This bracket stands on a robot's bottom plate and carries two things: a computer above and the sprung front bumper's guide ahead. Take the middle of its footprint as datum, y forward, z up from the plate.

It is held by M5 screws at (±55, ±66.5). Two M4 screws, which hold the robot's rim from below, end 1 mm above the plate at (±20, 68). The computer, 550 g and cooled partly from below, has a 146 × 70 mm flange with M3 screws at (±68, ±25) and sits at z 70. The plastic guide bears on a face at y 51.5 and is held by M3 screws at x ±22, z 34. Two bumper rods pass that face at x ±68, z 34. Their 8 mm square necks must not turn, but may swing 2° level. Castors swivel within 61 mm of (±128, 8), and up to 4 mm further back, below z 60. A robot driving against a wall pushes the guide back with 315 N. We build 3,000 a year.

Both loads can share one strip of steel, folded to a top hat: the crown carries the computer, the front leg the guide. Laser and press brake suit it, with no tool to make.

It is 160 mm wide, just enough for the rods at ±68. The castors' wheels therefore swing in under the crown, between the legs. The legs' inner faces are 95 mm apart, and the nearest clears the swivel circle by about 1 mm.

At 315 N, 34 mm above the plate, one 4 mm leg alone would see 315 × 34 / (160 × 4² / 6) = 25 MPa, so strength is ample. The thickness also gives the M3 threads eight turns.

Each rod passes a slot 10 mm wide and 8.3 high. The height stops the square neck from turning, and the width lets it swing. A 96 × 54 mm window in the crown lets air reach the computer. The bracket is zinc plated.

The part in CadQuery (millimetres):

```python
"""Bumper bridge. z = 0 is the crown's underside, 66 above the plate; the heights among the constants count from the floor."""

import cadquery as cq

SIDES = (1, -1)  # right, left
CLEAR = {2: 2.4, 3: 3.4, 4: 4.5, 5: 5.5, 6: 6.6}  # clearance holes, ISO 273 medium
PLATE_Z, PLATE_T = 26, 4
PLATE_TOP = PLATE_Z + PLATE_T
CASTOR_H = 96
BRIDGE_Y, BRIDGE_HALF, BRIDGE_W, BRIDGE_T, BRIDGE_FOOT, BRIDGE_SCREW = 170, 51.5, 160, 4, 23, (55, 15)
LEG_Y = BRIDGE_Y + BRIDGE_HALF
ROD_X = 68
ROD_Z = 64
ROD_BORE = 8.3
ROD_SWAY = 10
GUIDE_SCREW_X = 22
BOX_SCREW = (68, 25)


def both(*spots):
    """Each spot on the right side and on the left."""
    return [(s * x, *rest) for x, *rest in spots for s in SIDES]


def corners(x, y):
    return both((x, y), (x, -y))


RIM_TABS = corners(190, 95) + corners(20, 238)

t = BRIDGE_T
foot_z = PLATE_TOP - CASTOR_H  # underside of the feet
rod_z = ROD_Z - CASTOR_H
foot_end = BRIDGE_HALF + BRIDGE_FOOT

crown = cq.Workplane("XY")
leg = cq.Workplane("XZ", origin=(0, BRIDGE_HALF, 0))
feet = cq.Workplane("XY", origin=(0, 0, foot_z))

air = cq.Sketch().rect(96, 54).vertices().fillet(10)
rod_windows = (
    cq.Sketch()
    .push(both((ROD_X, rod_z)))
    .rect(ROD_SWAY, ROD_BORE)
    .reset()
    .vertices()
    .fillet(0.5)
)

# A top hat, bent with an inside radius of one thickness
bridge = (
    cq.Workplane("YZ")
    .moveTo(0, t)
    .lineTo(BRIDGE_HALF - 2 * t, t)
    .tangentArcPoint((BRIDGE_HALF, -t), relative=False)
    .lineTo(BRIDGE_HALF, foot_z + 2 * t)
    .tangentArcPoint((BRIDGE_HALF + t, foot_z + t), relative=False)
    .lineTo(foot_end, foot_z + t)
    .lineTo(foot_end, foot_z)
    .lineTo(BRIDGE_HALF + t, foot_z)
    .tangentArcPoint((BRIDGE_HALF - t, foot_z + 2 * t), relative=False)
    .lineTo(BRIDGE_HALF - t, -t)
    .tangentArcPoint((BRIDGE_HALF - 2 * t, 0), relative=False)
    .lineTo(0, 0)
    .close()
    .extrude(BRIDGE_W / 2, both=True)
    .mirror("XZ", union=True)
    .edges("|Z and (>Y or <Y)")
    .fillet(4)
)

# The crown
bridge = (
    bridge.copyWorkplane(crown)
    .placeSketch(air)  # for air
    .cutBlind(t)
    .copyWorkplane(crown)
    .pushPoints(corners(*BOX_SCREW))
    .circle(3 / 2)
    .cutBlind(t)
)

# The front leg: the rods and the bumper's guide
bridge = (
    bridge.copyWorkplane(leg)
    .placeSketch(rod_windows)
    .cutBlind(t)
    .copyWorkplane(leg)
    .pushPoints(both((GUIDE_SCREW_X, rod_z)))
    .circle(3 / 2)
    .cutBlind(t)
)

# The feet
result = (
    bridge.copyWorkplane(feet)
    .pushPoints(
        corners(BRIDGE_SCREW[0], BRIDGE_HALF + BRIDGE_SCREW[1])
        + [(x, y - BRIDGE_Y) for x, y in RIM_TABS if y > LEG_Y]  # over the tips of the rim's screws
    )
    .circle(CLEAR[5] / 2)
    .cutBlind(t)
)
```
